The front of an underwater lamp holds its glass and traps the bulb. Distances run forward from the joint face of the lamp's body, on the bulb's axis.

- Glass: 49.7 mm in diameter (sold as 50), 4 mm thick, sealed by an O-ring 45 x 1.5 and held by a ring threaded M52 x 1, 3 mm long. The seal must not depend on how hard that ring is tightened.
- Bulb: rim up to 51 mm across, its front face at 15.5 mm.
- The body's spigot is 51.08 mm in diameter and 11.5 mm long, with an O-ring 1.5 mm thick lying 3 to 5 mm from the joint face.
- M4 screws enter the body 32 mm either side of the axis and 8.5 mm below it. Above them the body's face is round, 37 mm in radius about the point midway between them.
- Water pressure is 1 bar. The bulb gives off 50 W.

150 a year are needed, and bulbs are changed in the yard.

Nearly everything here is round and coaxial, so the bezel is turned from hollow 6061-T6 bar; only the flange and the glass's seal groove are milled. Aluminium carries the heat back into the body.

The barrel is 56 mm outside and 25 mm long. The glass lands on a flat seat, and its O-ring lies in a groove 1.15 mm deep cut below that seat. The squeeze is 23% once the glass touches, however tight the ring.

Behind the seat a 2.5 mm web, open 43 mm for the light, also stops the bulb's rim. Under the groove 1.35 mm of it remains; 1 bar on the glass is 194 N, which shears that with about 1 MPa. Should the glass bear on the web's inner edge alone, 2.75 mm inside the groove's outer wall, it also bends it with about 12 MPa; 6061-T6 yields at 240 MPa.

The rear bore is 51.2 mm. Its mouth opens at 15 degrees over 2 mm, to lead in the spigot's O-ring. A 7 mm flange reaches out to the two screws, so two screws free the bulb.

The model, in FreeCAD:

```python
"""Lamp bezel. z runs rearward from its front face, so the joint face of the lamp's body lies at z = 25; y points up.

BEZEL_X and LAMP_X are the front face and the joint face; only the distance between them counts.
"""

import math
import FreeCAD as App
import Part
from FreeCAD import Vector

CLEAR = {3: 3.4, 4: 4.5, 5: 5.5, 6: 6.6}
THIN_CORD, THIN_GROOVE_W, THIN_GROOVE_H = 1.5, 2, 1.15  # O-ring and its groove
BEZEL_X = -82
LAMP_X = -57
BEZEL_D = 56
BEZEL_FLANGE_T = 7
BODY_R = 37
BODY_DROP = 8.5
EAR_R = 5
EAR_Y = BODY_R - EAR_R
LAMP_THREAD = 52
LAMP_RING_L = 3
GLASS_D = 50  # the bore round the glass, which is 0.3 smaller
GLASS_T = 4
LAMP_APERTURE = 43
LAMP_SEAL = 45
BULB_SEAT = 9.5
BULB_ROOM = 51.2
BEZEL_LEAD = 2
BEZEL_LEAD_ANGLE = 15


def half_section(*corners):
    """The outline of a turned piece from (radius, z) corners; a third number chamfers that corner."""
    points = []
    for before, corner, after in zip(corners[-1:] + corners[:-1], corners, corners[1:] + corners[:1]):
        here = Vector(corner[0], 0, corner[1])
        if len(corner) > 2:
            for other in (before, after):
                way = Vector(other[0], 0, other[1]) - here
                points.append(here + way * (corner[2] / way.Length))
        else:
            points.append(here)
    return Part.Face(Part.makePolygon(points + points[:1]))


def groove(r, floor, z, width):
    """The corners of a groove in a cylinder, going from z by width."""
    return (r, z), (floor, z), (floor, z + width), (r, z + width)


def glass_seat(thread, ring_l, glass_d, glass_t, aperture):
    """From the aperture forward: the flat on which the glass seats, a relief and the ring's 1 mm thread."""
    floor = ring_l + glass_t
    return (aperture / 2, floor), (glass_d / 2, floor), (glass_d / 2, ring_l + 2), (thread / 2 + 0.2, ring_l + 2), (thread / 2 + 0.2, ring_l), (thread / 2, ring_l), (thread / 2, 0)


def seal_groove(bore, z):
    r = (bore + THIN_CORD) / 2
    return half_section(*groove(r - THIN_GROOVE_W / 2, r + THIN_GROOVE_W / 2, z, THIN_GROOVE_H))


def bezel_flange(z):
    """The body's half round above the ears, and below them the tangents from the ears to the bezel."""
    r = BEZEL_D / 2
    # direction from the centres to the tangent points on the right
    turn = -math.atan2(BODY_DROP, EAR_Y) - math.acos((r - EAR_R) / math.hypot(EAR_Y, BODY_DROP))

    def on_ear(side, angle):
        return Vector(side * (EAR_Y + EAR_R * math.cos(angle)), -BODY_DROP + EAR_R * math.sin(angle), z)

    def on_bezel(side):
        return Vector(side * r * math.cos(turn), r * math.sin(turn), z)

    edges = [
        Part.Arc(on_ear(1, 0), Vector(0, BODY_R - BODY_DROP, z), on_ear(-1, 0)).toShape(),
        Part.Arc(on_ear(-1, 0), on_ear(-1, turn / 2), on_ear(-1, turn)).toShape(),
        Part.LineSegment(on_ear(-1, turn), on_bezel(-1)).toShape(),
        Part.Arc(on_bezel(-1), Vector(0, -r, z), on_bezel(1)).toShape(),
        Part.LineSegment(on_bezel(1), on_ear(1, turn)).toShape(),
        Part.Arc(on_ear(1, turn), on_ear(1, turn / 2), on_ear(1, 0)).toShape(),
    ]
    return Part.Face(Part.Wire(edges))


length, mouth = LAMP_X - BEZEL_X, BULB_ROOM / 2 + BEZEL_LEAD * math.tan(math.radians(BEZEL_LEAD_ANGLE))
flange_z = length - BEZEL_FLANGE_T

flange = bezel_flange(flange_z).extrude(Vector(0, 0, BEZEL_FLANGE_T))
flange = flange.cut(Part.makeCylinder(BEZEL_D / 2 - 0.5, BEZEL_FLANGE_T + 2, Vector(0, 0, flange_z - 1)))
for x in (-EAR_Y, EAR_Y):
    flange = flange.cut(Part.makeCylinder(CLEAR[4] / 2, BEZEL_FLANGE_T + 2, Vector(x, -BODY_DROP, flange_z - 1)))

section = half_section((BEZEL_D / 2, 0, 0.6), (BEZEL_D / 2, length), (mouth, length), (BULB_ROOM / 2, length - BEZEL_LEAD), (BULB_ROOM / 2, BULB_SEAT),
                       (LAMP_APERTURE / 2, BULB_SEAT), *glass_seat(LAMP_THREAD, LAMP_RING_L, GLASS_D, GLASS_T, LAMP_APERTURE))
bezel = section.revolve(Vector(0, 0, 0), Vector(0, 0, 1), 360)
bezel = bezel.cut(seal_groove(LAMP_SEAL, LAMP_RING_L + GLASS_T).revolve(Vector(0, 0, 0), Vector(0, 0, 1), 360))

result = bezel.fuse(flange).removeSplitter()
Part.show(result)
```
